A robot finger swings sideways on one small hinge pin, fitted after the finger is in place. From the middle of the hinge, along its axis, in mm:
- The plastic collar that holds the pin has walls from 10.3 outward on both sides. Its hole, 2.97 in diameter, enters from the face at +13.5 and ends at -12.7, with a 1.2 knock-out hole behind.
- The finger's block turns between the walls on two polymer bushes, 3.04 bore and 3 long, centred at ±8.6.
- Swing ±15°. The tendon that swings the finger pulls the block onto the pin with up to 75 N. A 5 N load on the fingertip, 109 from the pin, tries to rock the finger along it.
- The pin must not creep out, yet has to be knocked out for repair.
- Dry indoor use, visible from the back of the hand.
- 400 a year.

The rocking load is 5 N x 109 mm = 0.55 N m. Over 17.2 mm between the bushes that is 32 N on each, and the tendon adds up to 38 N. These 70 N act about 3 mm from the support, so the pin bends with some 80 MPa. Soft steel bears that easily, and polymer bushes do not need a hard shaft.

I therefore saw it from ground 3 mm rod in stainless 303. Softness is useful here: one end can be knurled, which a hardened dowel does not allow. The knurled end goes in last and grips the wall on the entry side, so only the smooth length passes the bushes. A plain pin is held only by 0.03 mm of press in plastic, which relaxes, and it can creep out. The last 2.5 mm are therefore knurled and raised to 3.1 mm, so that the crests bite 0.065 mm into the wall of the 2.97 hole all round; the knurl ends 0.9 mm short of the bush. The program draws it as a smooth band over the crests, so the order has to name the knurl.

At 26 mm it ends flush with the collar's outer face and 0.2 mm short of the hole's floor, with 2.2 mm held in the far wall. Both ends have a 0.3 mm chamfer to lead it through the bushes. It is blackened to match the finger.

CAD program (build123d, mm):

```python
"""Spread pin. Z = 0 is the end that goes in first, at -12.5 from the middle of the hinge; the end at Z = 26 is knurled, which is drawn as a smooth band over the crests."""

import math
from build123d import *

PIN_D = 3
KNURLED = {"Spread pin": 26, "Swing pin": 10, "Tilt pin": 18}
KNURL_L, KNURL_D = 2.5, 3.1                           # at the end that goes in last; diameter over the crests
ADD = Mode.ADD
Z = Vector(0, 0, 1)


def facing(at, way):
    return Plane(origin=Vector(at), z_dir=Vector(way)).location


def outline(points):
    """A face through corners (u, v) or, rounded, (u, v, radius)."""
    face = Face(Wire.make_polygon([p[:2] for p in points]))
    for p in points:
        if len(p) == 3:
            face = face.fillet_2d(p[2], [min(face.vertices(), key=lambda v: math.dist((v.X, v.Y), p[:2]))])
    return face


def turned(profile, at=(0, 0, 0), way=Z, mode=ADD, frame=Location()):
    """Revolves corners (radius, height[, rounding]) about the line through at along way."""
    add(frame * facing(at, way) * Solid.revolve(Plane.XZ * outline(profile), 360, Axis.Z), mode=mode)


length = KNURLED["Spread pin"]

with BuildPart() as pin:
    turned([(0, 0), (1.2, 0), (PIN_D / 2, 0.3), (PIN_D / 2, length - KNURL_L), (KNURL_D / 2, length - KNURL_L),
            (KNURL_D / 2, length - 0.3), (KNURL_D / 2 - 0.3, length), (0, length)])

result = pin.part
```
